The toy robot's head gets a hook-shaped fin at the back, for looks only, which a child pushes on and may pull off again; 50,000 are needed a year. It stands on a 7.5 mm thick plate over an 8.6 mm hole with a 10 mm counterbore, 2 mm deep, on each face, and with that hole's centre as datum the plate ends 7.4 mm behind it and a cap begins 13.5 mm ahead of it. It will be grabbed and dropped, it may have no sharp point, and it should go on with less than 35 N.

I make fin and fastening one ABS moulding, so there is nothing extra to lose. The fin is 6 mm thick, so its hooked tip ends in a broad edge and not a point; that edge is rounded to a radius of 0.8 mm. The edges along the fin's two sides aren't rounded, and all of them must still pass the sharp-edge test. It rises 23.5 mm. Its foot starts 5 mm ahead of the hole, clear of the cap, and sweeps 27 mm back past the plate's edge.

A solid 6 mm fin would sink, so a pocket 3 mm deep is cored from one side and the other stays smooth.

The peg is too short to spring as a whole in ABS. Two stout cheeks therefore grip the hole, and two tongues, 4 mm wide and at their root 1.07 thick in the middle, carry the barbs. I estimate 8 N to push it in and 13 N to pull it out. The peg is wider than the fin, so a low round foot joins them.

The mould parts in the fin's plane, and one side core forms the 5.6 mm bore in the peg. The walls of fin and pocket, and of the two slots that free the peg's tongues, would drag in the mould if they stood square to that plane, so they have about 1° of draft, which is 0.05 mm over 3 mm. The fin's underside slopes as well, and its edges stand 0.05 mm clear of the plate. Only the foot's flats stay square; they are narrow, and 4.3 mm long at most.

The model, in build123d:

```python
"""Crest. A hook-shaped fin, its peg toward -z."""

import functools
import math
from build123d import *

PITCH = 15
THICK = PITCH / 2               # plates, beams, wheels and pin heads
BORE = 8.6
DRAFT, CORE_DRAFT = 1, 0.6      # walls along the mould's opening; core pins
NECK = BORE - 0.15              # pins and pegs are free in a hole where they are too stiff to spring
PEG, GRIP_AT = BORE + 0.08, 3.3                 # their springing ends grip from so deep in the last plate
PEG_BORE, TONGUE, TONGUE_GAP = 5.6, (4, 1.05), 1        # width, thickness; a tongue is strained 1.1 %, a peg goes in with 8 N and comes out with 13
BARB = 9.2
BARB_LONG = 1.7
BARB_BACK = 0.25                # the barbs' backs slope over this length, so that a hand can pull the model apart
STANDING = (Align.CENTER, Align.CENTER, Align.MIN)
CREST_THICK, CREST_FOOT = 6, 1.5
CREST_BACK = [(27, CREST_FOOT), (15, 10), (10, 16.5), (9, 23.5)]        # y, z
CREST_FRONT = [(4.5, 21), (3, 15), (0, 7), (-5, CREST_FOOT)]
CREST_ROOM = [(-0.5, 2.5), (21, 2.5), (12, 9.5), (6.8, 20), (3, 7.5)]   # y, z; cored from the +x side


def slope(long, degrees=CORE_DRAFT):
    return long * math.tan(math.radians(degrees))


def core_pin(diameter, long):
    """A bore along +z that narrows from this diameter."""
    with BuildPart() as room:
        Cone(diameter / 2, diameter / 2 - slope(long), long, align=STANDING)
    return room.part


def barb_ring(reach, back, wide):
    """Two barbs on x, which spring out in the counterbore of a plate whose far face is at this height."""
    catch, tip = reach - BARB_LONG, reach - 0.1
    with BuildPart() as barbs:
        with BuildSketch(Plane.XZ):
            Polygon((0, catch), (PEG / 2, catch), (BARB / 2, catch + back), (BARB / 2, catch + back + 0.15), (4.1, tip - 0.1), (0, tip), align=None)
        revolve(axis=Axis.Z)
        Box(PITCH, wide, 3 * reach, mode=Mode.INTERSECT)
    return barbs.part


def stem(reach):
    """A round shank along +z, which swells to its grip in the last plate."""
    grip, tip = reach - THICK + GRIP_AT, reach - 0.1
    with BuildPart() as rod:
        with BuildSketch(Plane.XZ):
            Polygon((0, -0.2), (NECK / 2, -0.2), (NECK / 2, grip - 0.6), (PEG / 2, grip), (PEG / 2, tip - 0.6), (3.8, tip - 0.15), (0, tip - 0.05), align=None)
        revolve(axis=Axis.Z)
    return rod.part


@functools.cache
def peg():
    """A short peg: two stout cheeks on y grip the hole and carry the load, two thin tongues on x carry the barbs."""
    wide, thick = TONGUE
    back = NECK / 2 - thick
    with BuildPart() as shank:
        add(stem(THICK))
        add(barb_ring(THICK, BARB_BACK, wide + 1))
        # Each slot is cut twice, turned either way by the draft, so that it widens from the parting plane; the tongues keep their mean thickness
        with BuildSketch(*[Plane((0, 0, 0), x_dir=(1, t, 0), z_dir=(t, -1, 0)) for t in (-slope(1, DRAFT), slope(1, DRAFT))]):
            with GridLocations(2 * back - TONGUE_GAP, 0, 2, 1):
                RectangleRounded(TONGUE_GAP - 2 * slope(wide / 4, DRAFT), 2 * THICK, 0.4, align=(Align.CENTER, Align.MIN))
        extrude(amount=PITCH, both=True, mode=Mode.SUBTRACT)
        with BuildSketch(Plane.XY.offset(-THICK)):
            with GridLocations(2 * back - TONGUE_GAP + THICK, wide + THICK, 2, 2):
                Rectangle(THICK, THICK)
        extrude(amount=3 * THICK, mode=Mode.SUBTRACT)
    return shank.part


with BuildPart() as crest:
    for x, inset in ((0, 0), (CREST_THICK / 2, slope(CREST_THICK / 2, DRAFT))):     # at the parting plane, and drawn in by the draft at the side
        back = [(y - inset, z - inset) for y, z in CREST_BACK]
        front = [(y + inset, z - inset) for y, z in CREST_FRONT]
        with BuildSketch(Plane.YZ.offset(x)) as fin:
            with BuildLine():
                Spline(*back)
                Spline(back[-1], *front)
                Polyline(front[-1], (front[-1][0], inset), (back[0][0], inset), back[0])
            make_face()
            fillet(fin.vertices().sort_by(Axis.Y)[-1], 0.8)
    loft()
    mirror(about=Plane.YZ)
    with BuildSketch(Plane.YZ.offset(CREST_THICK / 2)) as room:
        Polygon(*CREST_ROOM, align=None)
        fillet(room.vertices(), 0.6)
    extrude(amount=-CREST_THICK / 2, taper=DRAFT, mode=Mode.SUBTRACT)
    add(peg(), rotation=(180, 0, 90))
    Cylinder(PEG / 2, 0.8, align=STANDING)
    with Locations((0, 0, -THICK)):
        add(core_pin(PEG_BORE, THICK - 1), mode=Mode.SUBTRACT)

result = crest.part
```
